Please design the fitting that closes the top of a drone's antenna mast and carries a flat antenna bar.

The mast is a tube, 25 mm outside and 23 mm inside; its end face is the datum. The bar is 2 mm thick. It has a 9 mm centre hole and three M3 clearance holes on a 16 mm circle, one of them pointing aft. Standoffs with 8 mm of M3 thread hold it down from above. Two 3 mm antenna leads pass through the middle into the mast, inside a rubber sleeve of 9 mm outside diameter.

Bar and antennas weigh about 0.13 kg. They see 9 g on landing and the odd 20 N knock, 80 mm off the axis. The joint with the mast is permanent. We build 30 a year.

The part is round and small, so it is turned from 6061-T6 bar and then tapped.

A spigot 22.7 mm in diameter and 12 mm long enters the mast. That leaves 0.15 mm all round for epoxy, which suits a permanent joint and needs no screw heads in the lead channel. Above it a 26 mm flange, 4 mm thick, sits on the tube's end and takes the landing load directly.

The 9 mm bore runs right through and matches the bar's hole, so the rubber sleeve lines the whole passage and the leads meet no metal edge. Three M3 threads stand on the 16 mm circle. The standoffs reach 6 mm below the bar, and the threads are 7 mm deep. They run on from the flange into the spigot, which is why the flange itself can stay thin.

The part in build123d (millimetres):

```python
"""Mast head. z = 0 on the mast's end."""

from math import cos, radians, sin
from build123d import *

UP = (Align.CENTER, Align.CENTER, Align.MIN)
Z = Vector(0, 0, 1)
CUT = Mode.SUBTRACT
PITCH = {3: 0.5, 4: 0.7, 5: 0.8, 6: 1}
LEAD_IN = 0.4


def circle_of(d, count, first=0, x=0, y=0):
    return [(x + d / 2 * cos(radians(first + 360 * k / count)), y + d / 2 * sin(radians(first + 360 * k / count))) for k in range(count)]


LEG_D = 25
TUBE_WALL = 1
BOND = 0.1
HEAD_FLANGE = (26, 4)
HEAD_SPIGOT = 12
HEAD_BORE = 9
HEAD_CIRCLE = 16
HEAD_THREAD = 7


def aim(at, way):
    return Plane(origin=at, z_dir=way).location


def peg(d, at, way, length, mode=Mode.ADD):
    """A cylinder from a point along a direction."""
    with Locations(aim(at, way)):
        Cylinder(d / 2, length, align=UP, mode=mode)


def drilled(d, at, way, depth):
    """A blind hole that ends in the drill's point."""
    peg(d, at, way, depth, CUT)
    with Locations(aim(Vector(at) + Vector(way) * depth, way)):
        Cone(d / 2, 0, 0.3 * d, align=UP, mode=CUT)


def tapped(d, at, way, depth):
    """A blind thread, with its core drilled three pitches deeper."""
    peg(d, at, way, depth, CUT)
    drilled(d - PITCH[d], at, way, depth + 3 * PITCH[d])


def turned(profile, axis=Axis.Z, mode=Mode.ADD):
    """A body of revolution from (radius, length) corners, about Z or Y."""
    with BuildSketch(Plane.XZ if axis == Axis.Z else Plane.XY) as half:
        Polygon(*profile, align=None)
    revolve(half.sketch, axis, mode=mode)


HEAD_FIT = LEG_D - 2 * TUBE_WALL - 3 * BOND
HEAD_HOLES = circle_of(HEAD_CIRCLE, 3, 90)

with BuildPart() as part:
    turned([(HEAD_BORE / 2, -HEAD_SPIGOT), (HEAD_FIT / 2 - LEAD_IN, -HEAD_SPIGOT), (HEAD_FIT / 2, LEAD_IN - HEAD_SPIGOT), (HEAD_FIT / 2, 0), (HEAD_FLANGE[0] / 2, 0),
            (HEAD_FLANGE[0] / 2, HEAD_FLANGE[1]), (HEAD_BORE / 2, HEAD_FLANGE[1])])
    for x, y in HEAD_HOLES:
        tapped(3, (x, y, HEAD_FLANGE[1]), -Z, HEAD_THREAD)

result = part.part
```
